Design the rear cover of a drone's slide-out lithium battery, 20,000 a year. It guards the pack's board, houses the latch and is the user's handle.

Datum: front face of the pack's end plate, at mid-width, on the case's seam. Sizes are in mm; right is as seen from behind.

- End plate: 73.6 × 48.2, corners R4.8, 1.5 thick, centred 0.5 below datum, with a 0.3 weld ridge behind, left out over 10.4 at the latch.
- Craft's tail: underside 25.2 above.
- Board: 67 wide, from 22.9 below to 16.1 above, with a central slot 15 wide from 3.9 below upward; screw heads reach 9.4 back.
- Button: 3.5 across, 20.5 left, 17.9 below, reaching 17.1 back.
- Four lights: 4.5 pitch, centred 2.5 right, 19.4 below.
- Latch: 10 wide, 3.4 thick, centred 3.9 back, from 8 to 27.6 above, sliding 3 down. Its thumb piece, 7.8 × 2.6 at 14 back, sits 14 above and reaches 17 back.
- Latch spring: 3.6 across, 10 long, below the latch.

It covers the board of a lithium battery, so the plastic is flame-retardant PC-ABS, moulded and then welded to the end plate.

The cap is a shell 76 × 50.6 mm and 15.5 deep. Its top is 24.8 above the datum, 0.4 under the tail. A 1.1 mm skirt surrounds the end plate with 0.1 of play. The ledge inside lies 1.8 deep: the plate's 1.5 plus the 0.3 ridge that melts.

One U-shaped rib, 13 wide, passes through the board's slot. It forms both guides of the latch, 10.6 apart, and the spring's seat at 2 below the datum. Two small posts keep the spring's foot in place. Narrow ribs stand 0.2 behind the latch's back face. As the ridge melts, the cap comes 0.3 forward, which leaves the latch 0.6 of play between ribs and end plate. The thumb slot is 5.6 high, which lets the thumb piece, 2.6 high there, travel 3 mm.

The latch's way out through the top edge leans 3°, so the mould halves shut there without rubbing and no slide is needed. A 4 mm hole clears the button, and four 2 mm holes show the lights. Grips on both sides show the fingers where to pinch and help them pull. Each has a ridge 1 mm high, from 9 to 11 back, with a square face toward the craft; a smooth pad 0.6 proud that ran out to the rim would have its only step facing back, and give no hold. The mould's core half reaches round the cap's sides and forms the grips as far back as that face. They therefore widen by 1.5° toward the ridge, and their ends lean 3° where the halves shut, so no slide is needed here either. Across the ridges the cap is 78.7 wide.

CAD program (build123d, mm):

```python
"""Battery cap."""

import math
from build123d import *

DRAFT = 1.5
RIB_DRAFT = 0.7
COVE, RIB_COVE, SHUT_OFF = 0.8, 0.4, 3  # inside corners between walls and at the roots of ribs; the lean of edges where a mould's halves meet
PACK_WALL = 1.6
WELD = 0.3
END_L, END_W, END_BOTTOM, END_TOP, END_R = 15.5, 76, -25.8, 24.8, 6
END_H, END_Z, GRIP = END_TOP - END_BOTTOM, (END_TOP + END_BOTTOM) / 2, (1, 20, 9, 11)  # the grips' ridges: height, length, front and back
END_SKIRT = 1.1
END_LEDGE = 0.9
FLANGE_T = 1.5
REBATE_L = FLANGE_T + WELD
LATCH_X = 3.9
LATCH_T = 3.4
LATCH_W = 10
LATCH_FOOT = 8
LATCH_TRAVEL = 3
THUMB_Z, THUMB_H, SPRING_SEAT = 14, 2.6, -2
SPRING_D = 3.6
BMS_Z = -13.4
BUTTON_Y, PANEL_Z, LEVEL_Y, LEVEL_Z, LEVEL_PITCH = -20.5, -4.5, 2.5, -6, 4.5  # button and level lights on the pack's board, their heights from BMS_Z
ADD, CUT = Mode.ADD, Mode.SUBTRACT


def tan(degrees):
    return math.tan(math.radians(degrees))


def rod(d, z0, z1, draft=0, mode=ADD):
    """A round of diameter d at z0 that runs to z1 and widens by the draft on its way."""
    base = Plane((0, 0, z0), x_dir=(1, 0, 0), z_dir=(0, 0, z1 - z0))
    length = abs(z1 - z0)
    add(Solid.make_cone(d / 2, d / 2 + length * tan(draft), length, base) if draft else Solid.make_cylinder(d / 2, length, base), mode=mode)


def frame(length, width, radius, z, x=0):
    corners = Face(Wire.make_rect(length, width))
    return (corners.fillet_2d(radius, corners.vertices()) if radius else corners).outer_wire().moved(Pos(x, 0, z))


def slab(length, width, radius, z0, z1, draft=0, mode=ADD):
    """The same for a rectangle with round corners."""
    grown = abs(z1 - z0) * tan(draft)
    add(Solid.make_loft([frame(length, width, radius, z0), frame(length + 2 * grown, width + 2 * grown, radius and radius + grown, z1)], ruled=True), mode=mode)


def end_room():
    """Inside the end cap, which is built with z along the pack and y up."""
    floor, wall, way_out = END_L - PACK_WALL, END_SKIRT + END_LEDGE, LATCH_X + LATCH_T / 2 + 0.2
    with BuildPart() as ribs:
        with Locations((0, SPRING_SEAT + END_H / 2)):  # one rib makes the latch's two guides and the spring's seat
            slab(LATCH_W + 2.8, END_H + 2.2, COVE + 1.1, REBATE_L + 0.4, END_L, RIB_DRAFT)
            slab(LATCH_W + 0.6, END_H, COVE, REBATE_L + 0.4, END_L, -RIB_DRAFT, CUT)
        with Locations((0, END_TOP - 4), (0, LATCH_FOOT - 3.5)):
            slab(1.1, 7.5, 0.4, way_out, END_L, RIB_DRAFT)
    with BuildPart() as room:
        with Locations((0, END_Z)):
            slab(END_W - 2 * wall, END_H - 2 * wall, END_R - wall, 0, floor, -1.5)
            fillet(room.edges().group_by(Axis.Z)[-1], 2.5)
            slab(END_W - 2 * END_SKIRT, END_H - 2 * END_SKIRT, END_R - END_SKIRT, 0, REBATE_L)
        add(ribs.part, mode=CUT)
        fillet(room.edges(Select.NEW).filter_by_position(Axis.Z, floor - 0.01, END_L), RIB_COVE)
        with Locations((0, SPRING_SEAT + 0.6)), GridLocations(SPRING_D + 1.4, 0, 2, 1):  # the spring's foot stands between these
            slab(1, 2.2, 0, REBATE_L + 0.4, floor, RIB_DRAFT, CUT)
        with Locations((0, END_TOP - way_out * tan(DRAFT) - 1.5)):  # the latch's way out
            slab(LATCH_W + 0.4, 3, 0, way_out, 0, SHUT_OFF)
    return room.part


with BuildPart() as cap:
    with Locations((0, END_Z)):
        slab(END_W, END_H, END_R, 0, END_L, -1.5)
        fillet(cap.edges().group_by(Axis.Z)[-1], 4)
        # The grips are the ends of a bar across the cap. The mould's core half forms them up to the ridge's front, so they widen toward it
        high, long, front, back = GRIP
        across = END_W + 0.2 + 2 * front * tan(DRAFT)
        add(Solid.make_loft([frame(END_W + 0.2, long + 2 * front * tan(SHUT_OFF), 0, 0), frame(across, long, 0, front)], ruled=True))
        slab(across + 2 * high, long, 0, front, back, -DRAFT)
    add(end_room(), mode=CUT)
    with Locations((0, THUMB_Z - LATCH_TRAVEL / 2)):
        slab(LATCH_W - 1.4, THUMB_H + LATCH_TRAVEL, 0, END_L - PACK_WALL, END_L, mode=CUT)
    with Locations((BUTTON_Y, BMS_Z + PANEL_Z)):
        rod(4, END_L - PACK_WALL, END_L, mode=CUT)
    with Locations((LEVEL_Y, BMS_Z + LEVEL_Z)), GridLocations(LEVEL_PITCH, 0, 4, 1):
        rod(2, END_L - PACK_WALL, END_L, mode=CUT)

result = cap.part
```
